- Friction piece in the brake of a welding-wire spool. It stops the spool from running on when the wire stops.
- It sits on a fixed steel spindle of 19.8 mm diameter, between the spindle's 44 mm collar and the flat face of a turning acetal hub with a 20 mm bore.
- A spring presses the hub toward the collar with 120 N.
- Wanted from this piece: 0.4 to 0.6 N·m of drag, steady and without grease.
- The hub turns at up to 3.2 rad/s, for hours.
- Up to 3 mm of length is free between collar and hub.
- 160 a year, one for each of four spools.

Dry, steady drag calls for a material that neither smears nor creeps under a constant spring. Phenolic laminate does this, and it stands the warmth: 0.5 N·m at 3.2 rad/s is only 1.6 W.

The outside is 44 mm, the full face of the collar. The bore is 20.5 mm, loose on the spindle, so the disc can turn with either neighbour and wear on both faces. The mean radius is then about 16 mm, and with friction of 0.25 the drag is 120 x 0.25 x 0.016 = 0.48 N·m. The friction against acetal is the uncertain figure and has to be tested.

Pressure is 120 N over 1,190 mm², or 0.1 MPa, so wear is slow and 2 mm of thickness is enough. The disc is turned, drilled and parted off from rod.

The model, in CadQuery:

```python
"""Brake disc."""

import cadquery as cq

SPINDLE_D = 20
BRAKE_DISC_T = 2

result = (
    cq.Workplane("XY")
    .circle(44 / 2)
    .circle((SPINDLE_D + 0.5) / 2)
    .extrude(BRAKE_DISC_T)
)
```
